Above the mouth of a robotic snow blower sits a long front cover that holds a stereo camera and two headlamps. Datum: x from the middle, y forward, z up from the ground. It is fixed to a steel lip with its front face at y 652, reaching up to z 336, with 4.5 mm holes at x ±95 and ±250, z 322. The hood behind also ends at y 652, and a bumper bracket passes over at z 397. The side covers' faces are at x ±298. The camera body is 88 × 24 × 10 mm; its two 22 mm barrels are 61 mm apart at z 348 and stand 10.5 mm ahead of its mounting face, which has two screws 18 mm apart. Each headlamp has a flat lens between x 118 and 226, z 340 and 365, lit by a module behind it. Thrown snow and ice strike the cover. Build rate: 3,000 a year.

One shell must hold optics in line and take blows from ice. I mould it in ASA, which stands up to weather, with 3 mm walls and all its posts formed in.

The shell runs from y 652.5 to 677. It is 596 mm wide, flush with the side covers, and its top falls from z 396.5 in the middle to 342 at the ends. The front edge is bevelled.

Four posts reach back to the steel lip and take thread-forming screws from behind, so no heads show. In the middle of the face, a recess 4 mm deep has two 22.2 mm holes for the camera's barrels. Two short posts set the camera so that its glass ends 2.5 mm behind the front face, out of the way of flat blows.

The headlamp lenses are bonded to the flat front. Behind each, a slot of 28 × 5 mm lets the light through and leaves the rest of the wall whole.

The part in build123d (millimetres):

```python
"""Brow."""

import math
from build123d import *

SIDES = (-1, 1)
WALL = 3  # moulded covers
SEAM = 0.5  # between neighbouring covers
PILOT = {2.9: 2.3, 4.2: 3.3, 4.8: 3.8}  # holes for thread-forming screws
EYES, EYE_SCREWS, EYE_POST = 61, (-9, 9), 6  # stereo cameras
INTAKE_W, INTAKE_H = 600, 300  # clearing width over the side panels
COVER_X = INTAKE_W / 2 - 2
COWL_RIDGE = 160
COWL_PEAK = (655, 398)
COWL_FRONT = 652
BROW_Y, BROW_SCREWS = 677, [(x, 322) for x in (-250, -95, 95, 250)]
FRONT_EYE_Z = 348


def slab(x0, x1, y0, y1, z0, z1):
    return Solid.make_box(x1 - x0, y1 - y0, z1 - z0, Plane((x0, y0, z0)))


def rod(start, way, length, d, end_d=None):
    """A cylinder, or a cone that ends in end_d."""
    plane = Plane(start, z_dir=way)
    return Solid.make_cone(d / 2, end_d / 2, length, plane) if end_d else Solid.make_cylinder(d / 2, length, plane)


def both(half):
    """A symmetric outline from its right half."""
    return [*half, *[(-x, y) for x, y in reversed(half)]]


def outline(points, inset=0.0, r=0.0):
    """A polygon's face, moved in by inset, with rounded corners."""
    corners = [Vector(*p) for p in points]
    if sum(a.cross(b).Z for a, b in zip(corners, corners[1:] + corners[:1])) < 0:
        corners.reverse()
    moved = []
    for k, corner in enumerate(corners):
        a, b = (Vector(0, 0, 1).cross(v.normalized()) for v in (corner - corners[k - 1], corners[(k + 1) % len(corners)] - corner))
        moved.append(corner + (a + b) * (inset / (1 + a.dot(b))))
    face = Face(Wire.make_polygon(moved))
    return face.fillet_2d(r, face.vertices()) if r else face


def drafted(plane, points, height, lean, inset=0.0, r=0.0, start=0.0):
    """A prism on plane from start to height whose sides lean in by so many degrees; its outline is true on the plane."""
    slope, grow = math.tan(math.radians(lean)), 1 / math.cos(math.radians(lean))
    return Solid.make_loft([(plane.offset(h) * outline(points, inset * grow + h * slope, r and max(r - h * slope, 1))).outer_wire() for h in (start, height)], True)


def drill(holes):
    """Cuts holes (mouth, way, diameter, depth) in the piece that is being built."""
    add([rod(mouth, way, depth, d) for mouth, way, d, depth in holes], mode=Mode.SUBTRACT)


def core_pins(holes):
    """Moulded holes (mouth, way, diameter, depth), which narrow with their draft."""
    add([rod(mouth, way, depth, d, d - 0.02 * depth) for mouth, way, d, depth in holes], mode=Mode.SUBTRACT)


def boss(mouth, way, length, d, lean=0.7):
    """A post with draft that thickens away from its mouth."""
    return rod(mouth, way, length, d, d + 2 * length * math.tan(math.radians(lean)))


BROW = [(COWL_RIDGE, COWL_PEAK[1] - 1.5), (COVER_X, 342), (COVER_X, INTAKE_H + 2)]
FRONT_EYE_Y = BROW_Y - 4 - WALL  # inside of the camera's recess


def brow_form(inset=0.0):
    face = Plane((0, COWL_FRONT + SEAM, 0), x_dir=(-1, 0, 0), z_dir=(0, 1, 0))
    depth = BROW_Y - COWL_FRONT - SEAM
    shape = drafted(face, both(BROW), depth - inset, 1, inset, start=-5) & drafted(face.offset(depth - 7), both(BROW), 10, 45, inset, start=-30)
    return shape - drafted(face.offset(depth), both([(66, 366), (76, 348), (66, 330)]), 4, -25, -inset, start=-4 - inset)


back = COWL_FRONT + SEAM
with BuildPart() as brow:
    add(brow_form())
    add([brow_form(WALL), slab(-320, 320, 600, back, 250, 450)], mode=Mode.SUBTRACT)
    add([boss((x, COWL_FRONT, z), (0, 1, 0), BROW_Y - COWL_FRONT - 1, 8.4) for x, z in BROW_SCREWS])
    add([boss((x, FRONT_EYE_Y - EYE_POST, FRONT_EYE_Z), (0, 1, 0), EYE_POST + 1, 6.4) for x in EYE_SCREWS])
    core_pins([((x, FRONT_EYE_Y - EYE_POST, FRONT_EYE_Z), (0, 1, 0), PILOT[2.9], EYE_POST + 1) for x in EYE_SCREWS])
    core_pins([((x, COWL_FRONT, z), (0, 1, 0), PILOT[4.2], BROW_Y - COWL_FRONT - WALL) for x, z in BROW_SCREWS])
    drill([((s * EYES / 2, BROW_Y, FRONT_EYE_Z), (0, -1, 0), 22.2, 8) for s in SIDES])
    add([slab(s * 160 - 14, s * 160 + 14, BROW_Y - 4, BROW_Y + 1, 350, 355) for s in SIDES], mode=Mode.SUBTRACT)  # behind the lenses

result = brow.part
```
